- An upright piece in a drone's hub. Two stand beside each arm and tie the upper and lower hub plates together in shear, so that the arm's bending becomes push in one plate and pull in the other.
- Datum: the piece's centre, midway between the plates.
- Plates: inner faces at ±25 mm, each 3 mm thick. Each has two slots for this piece, 8.15 × 3.15 mm, centred 9.5 mm either side of the datum.
- Arm clamps stand at both ends, their faces 42 mm apart.
- The arm tube, 40 mm in diameter, runs alongside with its axis 24 mm from the slots' centreline.
- Load: 56 N·m, half of one arm's peak bending, for seconds.
- Vibration and damp. The plates' outer faces should stay flush.
- 3,600 a year.

The web is a shear panel, so it is a flat 3 mm piece of phenolic laminate, routed from sheet. Its body is 41 × 50 mm, which leaves 0.5 mm to each clamp, and the 50 mm fills the space between the plates.

Two 8 mm tabs at each edge enter the plates and end flush with their outer faces. The slots leave 0.15 mm across the thickness, and stock 3 mm laminate can be 0.2 mm over, so the sheet must be picked or sanded to 3.1 mm at most. The bending gives 56 / 0.053 = 1.06 kN along each plate, or 530 N a tab: 530 / (8 × 3) = 22 MPa in shear. On the tab's end the bearing is harder. The 1 mm lead-in chamfer leaves 3 × 2 mm, so 88 MPa if the clamps take no share. That needs a load test.

A round cutter can't leave a sharp inside corner, so a 2.4 mm relief is cut beside each tab's root. Without it the shoulders would ride on the radius and the plates wouldn't seat.

The model, in build123d:

```python
"""Hub web. Stands between an arm's two clamps, and passes the arm's bending into both plates as push and pull.

Drawn lying flat: y is the height between the plates, and z = 0 is one face, 1.5 mm from the piece's centre.
"""

from build123d import *

LEAD = 0.5
PLATE_T = 3
CLAMP_H = 50
CLAMP_T = 6
CLAMP_RS = (104, 152)
TAB_L = 8
TAB_STEP = 19
RELIEF_D = 2.4
PLATE_Z = CLAMP_H / 2
PLATE_TOP = PLATE_Z + PLATE_T
CUT = Mode.SUBTRACT


def hub_web_outline():
    with BuildSketch() as web:
        Rectangle(CLAMP_RS[1] - CLAMP_RS[0] - CLAMP_T - 1, CLAMP_H)
        with GridLocations(TAB_STEP, CLAMP_H, 2, 2):
            Rectangle(TAB_L, 2 * PLATE_T)
            with GridLocations(TAB_L + RELIEF_D, 0, 2, 1):
                SlotCenterToCenter(1, RELIEF_D, rotation=90, mode=CUT)
        chamfer([v for v in web.vertices() if abs(v.Y) > PLATE_TOP - 0.01], 2 * LEAD)
    return web.sketch


with BuildPart() as web:
    extrude(hub_web_outline(), PLATE_T)

result = web.part
```
